A microscope camera adapter needs a foot that locks into a round dovetail port and carries the housing above it. Heights are from the port's top face: the port bore is 38.00 to 38.05 mm and 7 mm deep, and a side screw with a 2 mm flat tip is centred at -3.5 mm. The housing, 43.5 mm in diameter, starts at +3 mm with a 38.5 mm seat 2.5 mm deep, followed by an M38 x 0.75 internal thread up to +11 mm; there is free room to +12.5 mm. Inside it a sliding tube, 31 mm across its end and 23.5 mm in bore, must land at +9 mm under up to 20 N, and its bright end must be shaded from light rising through a clear path of at least 20 mm. Service staff must be able to unscrew the joint from below; 3,000 are needed a year, for indoor use with ethanol wiping.

The port's screw should pull the foot down as well as hold it. I cut a groove, 36 mm across its floor, into a 37.95 mm foot, with the lower flank at 30 degrees to the axis. The screw's lower edge meets that flank, and 0.58 of its force acts downward before friction. A 43.5 x 3 mm flange stops on the port face.

Above it, a 38.45 mm register centres the housing and the M38 x 0.75 thread holds it. A relief 1.5 mm wide lets the threading tool run out. The spigot ends at +11 mm, with a well 32 mm wide and 2 mm deep whose floor catches the tube at +9 mm. The 23.2 mm bore is narrower than the tube's, so it shades the bright end.

Nearly everything is round, so I turn it from aluminium 6061-T6 tube, with register and dovetail in one chucking, and anodise it black. Two 3 mm blind holes on a 30 mm circle take a pin spanner.

The part in build123d (millimetres):

```python
"""Base. Z = 0 is the foot's underside, 6 mm below the port's top face; Z points up."""

from math import radians, tan
from build123d import *

OUTER_D = 43.5  # body and flange
EDGE = 0.3  # chamfer on turned edges
FINE_EDGE = 0.2  # chamfer on thin rims
PLAY = 0.05  # off the shaft of a sliding fit
PORT_D = 38  # dovetail port of a trinocular microscope
FOOT_D = PORT_D - PLAY
FOOT_H = 6
RIM_H = 0.6
LAND_H = 1.2  # centres the foot, under the flange
GROOVE_D = 36
DOVETAIL_ANGLE = 30  # the port's screw bears on this cone; the upper flank is square to it
FLANGE_H = 3
BASE_BORE = 23.2  # shades the tube's bright end
JOINT_D = 38
JOINT_CHAMFER = 0.6
PILOT_D, PILOT_H = 38.5, 2  # H8 seat in the body, which centres the base
REGISTER_D = PILOT_D - PLAY
SPIGOT_H = 8
WELL_D, WELL_H = 32, 2  # takes the tube's lip
SPANNER_D, SPANNER_DEPTH, SPANNER_PCD = 3, 3, 30  # two holes for a pin spanner
RELIEF_W = 1.5  # thread reliefs
SPIGOT_RELIEF_D = 36.8
GROOVE_DEPTH = (FOOT_D - GROOVE_D) / 2
GROOVE_FROM = RIM_H + GROOVE_DEPTH / tan(radians(DOVETAIL_ANGLE))
LAND_Z = FOOT_H - LAND_H
GROOVE_TO = LAND_Z - GROOVE_DEPTH * tan(radians(DOVETAIL_ANGLE))
SEAM_Z = FOOT_H + FLANGE_H
THREAD_Z = SEAM_Z + PILOT_H + RELIEF_W
BASE_H = SEAM_Z + SPIGOT_H
TUBE_Z = BASE_H - WELL_H


def half_section(*corners):
    """Points of a turned outline, from (diameter, height) pairs."""
    return [(d / 2, z) for d, z in corners]


def rim(piece, d, z):
    """The circular edge of that diameter at that height."""
    circles = piece.edges().filter_by(GeomType.CIRCLE)
    return circles.filter_by(lambda e: abs(2 * e.radius - d) + abs(e.arc_center.Z - z) < 0.001)


with BuildPart() as base:
    # Dovetail foot, flange, register, thread relief, spigot and well
    with BuildSketch(Plane.XZ):
        Polygon(half_section(
            (BASE_BORE, 0), (FOOT_D, 0), (FOOT_D, RIM_H), (GROOVE_D, GROOVE_FROM), (GROOVE_D, GROOVE_TO),
            (FOOT_D, LAND_Z), (FOOT_D, FOOT_H), (OUTER_D, FOOT_H), (OUTER_D, SEAM_Z),
            (REGISTER_D, SEAM_Z), (REGISTER_D, SEAM_Z + PILOT_H), (SPIGOT_RELIEF_D, SEAM_Z + PILOT_H),
            (SPIGOT_RELIEF_D, THREAD_Z), (JOINT_D, THREAD_Z), (JOINT_D, BASE_H),
            (WELL_D, BASE_H), (WELL_D, TUBE_Z), (BASE_BORE, TUBE_Z)), align=None)
    revolve(axis=Axis.Z)
    chamfer(rim(base, JOINT_D, BASE_H), JOINT_CHAMFER)
    chamfer(rim(base, OUTER_D, SEAM_Z) + rim(base, BASE_BORE, 0) + rim(base, BASE_BORE, TUBE_Z) + rim(base, WELL_D, BASE_H), EDGE)
    chamfer(rim(base, FOOT_D, 0) + rim(base, OUTER_D, FOOT_H) + rim(base, REGISTER_D, SEAM_Z + PILOT_H), FINE_EDGE)
    # Spanner holes in the underside
    with BuildSketch():
        with PolarLocations(SPANNER_PCD / 2, 2):
            Circle(SPANNER_D / 2)
    extrude(amount=SPANNER_DEPTH, mode=Mode.SUBTRACT)

result = base.part
```
